Along the bottom of a sheet-metal skirt that sheds rubble from a robot's track, a renewable edge must take the scrapes before the metal does. The skirt is 2 mm thick, 310 mm long at its lower edge, and leans out 30° from vertical; measured from its row of nine Ø3.4 holes at 35 mm pitch, centred on its length, the sheet ends 5 mm down the slope and the ground lies 24 mm vertically below. Twenty strips a year go on the skirt's inner face, in dust and broken concrete.

Scraping over concrete calls for a material that slides, yields a little and is cheap to replace. I use 6 mm acetal sheet, laser-cut to 304 × 14 mm with 3 mm corner radii. It stops 3 mm short of the skirt at each end.

The hole row is off centre. The strip reaches 8 mm below it and 6 mm above, so it stands 3 mm past the metal edge and touches first. Even its lowest corner stays well above level ground.

The nine holes are tapped M3 through the full thickness. An M3 × 8 screw through the 2 mm skirt fills the 6 mm of thread and ends flush. No nuts are needed on the inner side, where rubble would catch them, and a worn strip comes off from outside.

The part in FreeCAD (millimetres):

```python
"""Edge strip."""

import FreeCAD as App
import Part
from FreeCAD import Vector

STRIP = (304, 14, 6)  # length, width, thickness
STRIP_X = range(-140, 141, 35)


def drill(shape, points, z, d, depth):
    holes = [Part.makeCylinder(d / 2, depth, Vector(x, y, z - depth)) for x, y in points]
    return shape.cut(holes)


def rounded(length, width, thickness, radius, centre=(0, 0)):
    x, y = centre
    box = Part.makeBox(length, width, thickness, Vector(x - length / 2, y - width / 2, 0))
    corners = [e for e in box.Edges if e.BoundBox.ZLength > thickness / 2]
    return box.makeFillet(radius, corners)


def make_edge_strip():
    strip = rounded(*STRIP, 3, (0, -1))
    return drill(strip, [(x, 0) for x in STRIP_X], STRIP[2], 3, STRIP[2])


result = make_edge_strip()
Part.show(result)
```
